A hollow aluminium spindle turns a robot's head in two 20 × 32 × 7 mm ball bearings. This nut clamps their inner rings, with a spacer between them, against the spindle's shoulder.

Datum: the lower face of the lower inner ring, on the spindle's axis. The spindle's M20 × 1 thread runs 9 mm down from there, and its first 1 mm is a relief groove. The inner ring is 23.8 mm outside; the outer ring begins at 28.5 mm. The bearing housing has a lip below the bearing, 4 mm deep with a 29 mm bore, and the nut must reach through it without touching. Leads hang from the spindle's 13 mm bore.

The nut turns with the spindle, back and forth by 80°, and must not work loose. If someone lifts the robot by its head, the nut carries 25 N. It is tightened from below with a spanner. We need 100 a year.

The nut has to press on the inner ring alone, and a spanner has to reach it below a lip. That gives two diameters. The nose is 23.5 mm across, just under the inner ring's 23.8 mm, so it can't touch the outer ring, and it has 2.75 mm of air all round in the lip's bore.

The hexagon is 27 mm across flats and 31 mm across corners, too large for the 29 mm bore. It must therefore stay below the lip. A nose 4.5 mm long puts it 0.5 mm clear.

The whole nut is 9 mm long and uses all of the thread below the relief groove. For 25 N that is far more than needed; the length comes from the nose and a hexagon tall enough to grip.

Brass runs well on an aluminium thread, where aluminium on aluminium tends to seize. Hexagon bar brings the flats with it, so nose, thread and parting are all done in the lathe. Thread locker keeps it from turning back.

The model, in OpenSCAD:

```openscad
// Spindle nut. z = 0 is the nose that bears on the inner ring.

$fn = 96;

PAN_BEARING = [20, 32, 7];
SHOULDER_D = 23.5;
NUT_AF = 27;
NUT_H = 9;
NUT_NOSE = 4.5;
eps = 0.01;

module nut() {
    difference() {
        union() {
            translate([0, 0, -NUT_NOSE - eps])
                cylinder(d = SHOULDER_D, h = NUT_NOSE + eps);
            translate([0, 0, -NUT_H])
                cylinder(r = NUT_AF / 2 / cos(30), h = NUT_H - NUT_NOSE, $fn = 6);
        }
        translate([0, 0, -NUT_H - eps])
            cylinder(d = PAN_BEARING[0], h = NUT_H + 2 * eps);
    }
}

nut();
```
